On top of each switch post, a copper stem holds the line conductor still while the aluminium head turns round it by up to 100°, and this bush is the stem's upper bearing. Measured down from the top of the head's neck, the Ø36 bore is 31.5 mm deep and opens into a hollow, where the Ø29.8 stem steps out to Ø36 at 35 mm; its lower bearing is at 141 mm. The conductor pulls 750 N sideways at 71 mm above the neck and up to 500 N upward, 630 A must flow through flexible links and not through the bearing, and 1,800 bushes a year have to run without care for 2,000 operations at −40 to +40 °C.

The bearing must not carry current, or it would pit where it slides. Nylon insulates, and it runs dry on copper.

The side pull reaches the bush enlarged by leverage: 750 × 212/124 = 1,280 N. The bush fills the neck's whole depth and, with its flange, is 34.5 mm long, so the mean pressure is only 1,280/(30 × 34.5) = 1.2 N/mm².

A flange Ø44 x 3 sits inside the head, under the neck. It stops the bush from being pushed out at the top and catches the stem's step, 0.5 mm below, when the conductor lifts. At 500 N that makes about 2 N/mm².

The outside is 36.1 mm, a press fit. Pressing and moisture close a nylon bore by about 0.3 mm, so it is turned to 30.3 and settles near 30.0, with 0.2 mm of play on the stem.

It is turned from nylon tube, which needs no mould for 1,800 a year.

CAD program (CadQuery, mm):

```python
"""Neck bush."""

import cadquery as cq

FINE_EDGE = 0.5
NYLON_PRESS = 0.1
NYLON_CLOSURE = 0.3
HEAD_H = 125
HEAD_WALL = 6.5
NECK_TOP = 150
NECK_BORE = 36
NECK_FLANGE = (44, 3)
STEM_D = 30


def flanged_bush(bore, d, length, flange_d, flange_t, edge=FINE_EDGE):
    """The flange lies under z = 0."""
    return (
        cq.Workplane("XY")
        .circle(flange_d / 2)
        .extrude(-flange_t)
        .union(cq.Workplane("XY").circle(d / 2).extrude(length))
        .faces(">Z")
        .workplane()
        .hole(bore)
        .faces("<Z or >Z")
        .edges()
        .chamfer(edge)
    )


result = flanged_bush(STEM_D + NYLON_CLOSURE, NECK_BORE + NYLON_PRESS, NECK_TOP - HEAD_H + HEAD_WALL, *NECK_FLANGE)
```
